- Gives a hoist hook its hold on a 44 kg vacuum pump.
- It stands upright against the motor's aluminium adaptor. Two M8 holes lie there 83 mm above the shaft, 42 mm to either side of it.
- The pump's body reaches 114 mm above the shaft, and the hook must pass over it. Hook: up to 16 mm thick.
- Load: 450 N. The hook isn't over the centre of mass, so the pump hangs tilted; allow for a pull fully sideways, square to the plate.
- A 25 mm wide block is clamped on the outer face over one of the M8 holes.
- Room: from 68 to 190 mm above the shaft. From 94 mm upward, a terminal box stands 26 mm behind the plate.
- Laboratory air, 3,000 pieces a year.

A straight lift hardly loads a steel plate; the sideways pull sets its thickness. The hook bears at the top of the eye, 56 mm above the screws. There the plate is 108 mm wide, less two 9 mm holes. In 4 mm steel the bending stress is 450 × 56 / (90 × 4² / 6) = 105 N/mm², under half the yield of S235.

So it can be a flat laser-cut blank without bends, tumbled to break its edges and powder coated against rust.

The 20 mm eye has its centre 129 mm above the shaft. Its lower edge clears the pump's body by 5 mm, and a 16 mm hook has play. About 7.5 mm of steel remains above it. In a straight lift the part above the eye shears with 450 / (2 × 7.5 × 4) = 7.5 N/mm².

Above 114 mm the outline narrows toward the eye, because the bending moment falls on the way up. All outer corners are rounded for the hands.

The model, in FreeCAD:

```python
"""Lifting plate."""

import FreeCAD as App
import Part
from FreeCAD import Vector

TOP = 114
LIFT_T, LIFT_SCREWS, LIFT_EYE = 4, [(-42, 83), (42, 83)], 129

points = [(-54, 72), (54, 72), (54, TOP), (0, LIFT_EYE + 21), (-54, TOP), (-54, 72)]
outline = Part.makePolygon([Vector(x, y, 0) for x, y in points])
part = Part.Face(outline).extrude(Vector(0, 0, LIFT_T))

# upright edges have their centre at mid-thickness
upright = [e for e in part.Edges if abs(e.CenterOfMass.z - LIFT_T / 2) < 0.01]
part = part.makeFillet(17, [e for e in upright if e.CenterOfMass.y > TOP + 1])

upright = [e for e in part.Edges if abs(e.CenterOfMass.z - LIFT_T / 2) < 0.01]
part = part.makeFillet(4, [e for e in upright if e.CenterOfMass.y < TOP + 1])

holes = [Part.makeCylinder(10, LIFT_T + 2, Vector(0, LIFT_EYE, -1))]
holes += [Part.makeCylinder(4.5, LIFT_T + 2, Vector(x, y, -1)) for x, y in LIFT_SCREWS]

result = part.cut(holes)
Part.show(result)
```
